- A four-position objective turret rotates under this part, which is fixed to a microscope's nose. Datum: its own axis and the flat seat it is screwed to; depths run away from the seat.
- Seat: three M3 screws from above, at x ±20, y -6.5 and at x 0, y 8.5.
- Turret: runs on 2 mm balls on a 59 mm circle, its own race 3.5 mm deep. Inside the balls it has a recess 56.6 mm across.
- Centre stud: M5, with an 8 mm locating spigot 1.5 mm long, starting 7.1 mm deep.
- Click stop: a 2.5 mm ball on a spring 10 mm long, acting outward at 45 degrees, ball centre 27.35 mm from the axis and 4.8 mm deep.
- Light: a 10 mm beam crosses the seat at y -15.4, leaning 18 degrees and moving outward with depth.
- Load: 25 N of spring pull, plus hand pushes.
- 4,000 dishes a year.

The race, the spigot hole and the seat must be true to each other, so the dish is turned. Brass takes the fine threads and the reamed ball hole well, and black oxide dulls the surfaces beside the light.

The turret's race is 3.5 mm deep and the balls are 2 mm, so a 61 mm flange 1.5 mm thick forms the upper race. The nose backs it directly. Below it the body is 55.6 mm across, 0.5 mm clear of the turret all round.

At 7.1 mm thick, the body leaves 5.6 mm of M5 thread above the spigot's counterbore. It also holds the click-stop hole: 2.52 mm across and 11.7 mm long, with about 1 mm of brass under it.

The light hole is drilled at the beam's 18 degrees. At 14 mm it clears the beam and still leaves about 2.7 mm of rim at its lower end.

CAD program (CadQuery, mm):

```python
"""Fixed dish. Z points up along its axis; the seat is at z = -47.5, and depths run down from there."""

from math import cos, radians, sin
import cadquery as cq

LEAN = 18
PORT_L = 66
NOSE_FACE = -47.5
RACE_Z = -51
DISH_Z = -54.6
RACE_R = 28.3
DISH_SCREWS, STUD_SPIGOT = [(-20, -6.5), (20, -6.5), (0, 8.5)], 1.5
DETENT_AT = 45
DETENT_Z = -52.3

# Flange and race, with the stepped stud bore opening downwards
dish = (
    cq.Workplane("XY", origin=(0, 0, RACE_Z + 2))
    .circle(61 / 2)
    .extrude(NOSE_FACE - (RACE_Z + 2))
    .faces("<Z")
    .workplane()
    .circle(RACE_R - 0.5)
    .extrude(RACE_Z + 2 - DISH_Z)
    .faces("<Z")
    .workplane()
    .cboreHole(5, 8, STUD_SPIGOT)
)

# M3 screw holes
dish = (
    dish.faces(">Z")
    .workplane(origin=(0, 0, NOSE_FACE))
    .pushPoints(DISH_SCREWS)
    .hole(3)
)

# Leaning port
port_way = cq.Vector(0, -sin(radians(LEAN)), -cos(radians(LEAN)))
port = (
    cq.Workplane(cq.Plane(origin=port_way * (PORT_L - 19), xDir=(1, 0, 0), normal=port_way))
    .circle(14 / 2)
    .extrude(14)
)

# Reamed detent hole, with its drill point
detent_r = 2.52 / 2
detent_end = RACE_R - 0.5 - 11.7
detent = (
    cq.Workplane("XZ", origin=(0, 0, DETENT_Z))
    .polyline([(RACE_R, 0), (RACE_R, detent_r), (detent_end, detent_r), (detent_end - 0.6 * detent_r, 0)])
    .close()
    .revolve(360, (0, 0, 0), (1, 0, 0))
    .rotate((0, 0, 0), (0, 0, 1), DETENT_AT)
)

result = dish.cut(port).cut(detent)
```
